Top plate of a slope mower's cutting deck, 150 a year, outdoors in wet grass. It carries engine, winch and tanks; belts load a spindle with up to 3.8 kN. Positions are x,y in mm from the middle.

A 4 mm skirt hangs flush from its edge. 505 mm blades turn below at (±362.5,0),(0,±362.5): spigots 62, M8 on PCD 84 at 45°. Tyres sweep radius 215 about (±512,±512).

Engine: 70 opening, four 3/8" on PCD 254 at 45°. Pump (-230,-204): spigot 82.5, M10 at y±53.2. Grommet: 14 at (30,-160).

M12: (±338,±338).

M8: (0,130),(30,162.5),(200,162.5),(280,0),(280,58),(111,138),(155,-216),(435.2,-77.2),(345,175),(-175,345),(-345,-175),(175,-345); winch (580,±138),(715,±138).

M6: (±758,±17),(±679.2,±232.9),(±660.6,±261.3),(±639,0),(±639,±190),±(364,-270.4±15),±(364,214.6±15),(±254,345),(±254,460),(-435,±239),(-495,±239),(130,-452±53),(-245±18,-75),(-230±30,65),(-265±22,200),(-346,-122±28),(-200,-430±30),(110±30,-532),(150±15,-285),(-100,-466),(-10,-466).

The plate has to cover four blade circles and still let four tyres turn, so it becomes a cross. The side lobes have a 400 mm radius and reach 626 mm. Blade tips reach 615 mm, which leaves 7 mm to the inside of the 4 mm skirt. The hollow corners have a 226 mm radius about the tyres' axes, 11 mm outside their sweep. The long lobes run out to 780 mm, past the winch's outer feet at 715 mm.

I use 6 mm 5052 sheet. It welds well to a skirt, resists wet grass and weighs about a third of steel of the same thickness. The skirt stiffens its edge against the belts' pull.

One laser program cuts the outline and every hole, so the pattern is accurate without drilling jigs. Metric screw holes have normal clearance, the engine's 3/8" bolts pass 11 mm holes, 1.5 mm over size, and the spigot holes are 0.3 mm over size. There are no threads in the thin plate. Powder coating finishes it.

CAD program (CadQuery, mm):

```python
"""Deck top. x and y run from its middle, z up from the ground: the plate lies between z = 299 and 305."""

from math import acos, asin, atan2, cos, degrees, hypot, radians, sin, tan
import cadquery as cq

CUT = 0.3  # a laser-cut hole over what goes into it
CLEAR = {3: 3.4, 4: 4.5, 5: 5.5, 6: 6.6, 8: 9, 10: 11, 12: 13.5}
SAE_PILOT = 82.5
SAE_BOLTS = 106.4
LEG = 512  # steering axes from the middle, both ways
HOUSING_PCD = 84
GUIDE = 338
STROKE = 50
RAIL = 40
RAIL_OUT = GUIDE + RAIL / 2
CRANKS = (-205, 280)
CRANK_ARM = 70
CRANK_SWING = degrees(asin(STROKE / 2 / CRANK_ARM))
DECK_TOP = 305
DECK_T = 6
DECK_WALL = 4
DECK_UNDER = DECK_TOP - DECK_T
DECK_END, DECK_SIDE, LOBE_R, RECESS_R, END_CORNER, SIDE_CORNER = 780, 626, 400, 226, (655, 310), (284, 530)  # 1640 over the bumpers
CURTAIN_X = 662
CURTAIN_SCREWS = [(-23, y) for y in (-190, 0, 190)]
TAB_HOLES = [(-22, -17), (-22, 17)]
BLADE_LONG = 505
SPINDLE = (1230 - BLADE_LONG) / 2
CLUTCH_BELT_Z = 215
BLADE_BELT_Z = 190
CLUTCH_POST = (0, 130)
CLUTCH_LEAD = (30, -160)
JOCKEYS = {CLUTCH_BELT_Z: ((280, 58), (95, 180), (80, 90), 100, [-6, 6]),  # 300 N in the slack run
           BLADE_BELT_Z: ((155, -216), (110, 60), (100, -45), 140, [-15, 12])}  # 420 N and 138 degrees on the driver pass 48 Nm, and 39 with the belt 1% longer; three blades ask 34.5
IDLER_SPRINGS = {CLUTCH_BELT_Z: (2.8, 22, 22, 158, 169), BLADE_BELT_Z: (4, 32, 32, 277, 296.3)}  # wire, outside, turns, eye to eye, anchor to tail; they pull 250 and 520 N
BELT_POST = (345, 175)
ENGINE_PCD = 254
PUMP = (-230, -204)
SERVO = (-245, -75)
VALVE = (-230, 65)
FILTER = (-265, 200)
COOLER = (-346, -122)
FUEL_TANK, OIL_TANK = (315, 490, 470, 205), (405, 525, 440, 185)  # inner and outer face, length, height; 16 l and 9 l
TANK_END_T = 3
TANK_FOOT = 16
HOSE_CLAMPS = [(30, 162.5), (200, 162.5), (280, 0)]
BATTERY = (130, -452)
BATTERY_RODS = 106
CONTROL = (-55, -440)
CONTROL_FEET = [(-45, -26), (45, -26)]
RELAYS, FUSES, HORN = (-200, -430), (110, -532), (150, -285)
CHEEK_FEET = (580, 715)
CHEEK_FOOT_Y = 138
MIDDLE = [(0, 0)]


def polar(r, angle, about=(0, 0)):
    return about[0] + r * cos(radians(angle)), about[1] + r * sin(radians(angle))


def circle_of(pcd, count, start=0, about=(0, 0)):
    return [polar(pcd / 2, start + 360 * k / count, about) for k in range(count)]


def pair(apart, about=(0, 0), angle=0):
    return circle_of(apart, 2, angle, about)


def corners(w, h):
    return [(x * w / 2, y * h / 2) for x in (-1, 1) for y in (-1, 1)]


def both(spots):
    return spots + [(-x, -y) for x, y in spots]


def contacts(rounds):
    """Where a taut loop meets each circle (x, y, r), and how far it wraps it, in degrees. The loop runs anticlockwise; a negative r presses on it from outside."""
    leaves = [degrees(atan2(b[1] - a[1], b[0] - a[0]) - acos((a[2] - b[2]) / hypot(b[0] - a[0], b[1] - a[1]))) for a, b in zip(rounds, rounds[1:] + rounds[:1])]
    return [(leaves[k - 1], (leaves[k] - leaves[k - 1]) % 360 - 360 * (c[2] < 0)) for k, c in enumerate(rounds)]


DECK_HALF = [(END_CORNER[0], -END_CORNER[1], 0), (DECK_END - LOBE_R, 0, LOBE_R), (*END_CORNER, 0), (LEG, LEG, -RECESS_R),
             (*SIDE_CORNER, 0), (0, DECK_SIDE - LOBE_R, LOBE_R), (-SIDE_CORNER[0], SIDE_CORNER[1], 0), (-LEG, LEG, -RECESS_R)]
DECK_ROUNDS = DECK_HALF + [(-x, -y, r) for x, y, r in DECK_HALF]
DECK_CONTACTS = contacts(DECK_ROUNDS)
WALL_TRIM = DECK_WALL * tan(radians(DECK_CONTACTS[0][1]) / 2)  # the walls meet at their inner edges, and the weld fills the open corner

# The tabs of the end wall: a point on the wall and the heading outward from it
WALL_OUT = DECK_CONTACTS[1][0]
WALL_START = polar(WALL_TRIM, WALL_OUT + 90, DECK_ROUNDS[0])
WALL_STOP = polar(LOBE_R, WALL_OUT, DECK_ROUNDS[1])
TAB_X, TAB_Y = (a + 0.55 * (b - a) for a, b in zip(WALL_START, WALL_STOP))
TABS = [((TAB_X, TAB_Y), WALL_OUT), ((DECK_END, 0), 0), ((TAB_X, -TAB_Y), -WALL_OUT)]
TAB_SCREWS = [polar(y, out + 90, polar(x, out, at)) for at, out in TABS for x, y in TAB_HOLES]

SPINDLES = circle_of(2 * SPINDLE, 4)
BELT_POSTS = both([BELT_POST, (-BELT_POST[1], BELT_POST[0])])
PULL_RODS = [y - CRANK_ARM * cos(radians(CRANK_SWING)) for y in CRANKS]
FOOT_SCREWS = pair(30, angle=90)
UNIT_SCREWS = {"Pump servo": (SERVO, pair(36)), "Valve block": (VALVE, pair(60)), "Oil filter": (FILTER, pair(44)), "Oil cooler": (COOLER, pair(56, angle=90)),
               "Relay box": (RELAYS, pair(60, angle=90)), "Fuse box": (FUSES, pair(60)), "Horn": (HORN, pair(30))}


def jockey_spots(z):
    """The pivot and the spring's anchor of the idler on the belt at z."""
    pivot, _, (long, angle), *_ = JOCKEYS[z]
    tail = polar(long, angle, pivot)
    return pivot, polar(IDLER_SPRINGS[z][-1], angle + 90, tail)


def tank_feet(tank):
    near, far, long, _ = tank
    return [(x, s * (long / 2 + TANK_END_T + TANK_FOOT)) for x in (near + 30, far - 30) for s in (-1, 1)]


outline = cq.Workplane("XY", origin=(0, 0, DECK_UNDER)).moveTo(*DECK_ROUNDS[0][:2])
for c, (on, wrap) in zip(DECK_ROUNDS[1:], DECK_CONTACTS[1:]):
    outline = outline.lineTo(*polar(c[2], on, c))
    if c[2]:
        outline = outline.threePointArc(polar(c[2], on + wrap / 2, c), polar(c[2], on + wrap, c))
part = outline.close().extrude(DECK_T)

HOLES = [
    (70, MIDDLE),
    (62 + CUT, SPINDLES),
    (SAE_PILOT + CUT, [PUMP]),
    (14, [CLUTCH_LEAD]),
    (CLEAR[12], corners(2 * GUIDE, 2 * GUIDE)),
    (CLEAR[10], circle_of(ENGINE_PCD, 4, 45) + pair(SAE_BOLTS, PUMP, 90)),
    (CLEAR[8], [CLUTCH_POST, *HOSE_CLAMPS, *[p for z in JOCKEYS for p in jockey_spots(z)]]),
    (CLEAR[8], BELT_POSTS + [p for s in SPINDLES for p in circle_of(HOUSING_PCD, 4, 45, s)] + [(x, s * CHEEK_FOOT_Y) for x in CHEEK_FEET for s in (-1, 1)]),
    (CLEAR[6], both(TAB_SCREWS + [(RAIL_OUT + 6, y + p[1]) for y in PULL_RODS for p in FOOT_SCREWS])),
    (CLEAR[6], both([(CURTAIN_X + x, y) for x, y in CURTAIN_SCREWS])),
    (CLEAR[6], [(-y, x) for x, y in tank_feet(FUEL_TANK)] + [(-x, -y) for x, y in tank_feet(OIL_TANK)] + pair(BATTERY_RODS, BATTERY, 90)),
    (CLEAR[6], [(at[0] + x, at[1] + y) for at, spots in [*UNIT_SCREWS.values(), (CONTROL, CONTROL_FEET)] for x, y in spots]),
]
for d, spots in HOLES:
    part = part.pushPoints(spots).circle(d / 2).cutBlind(DECK_T)

result = part
```
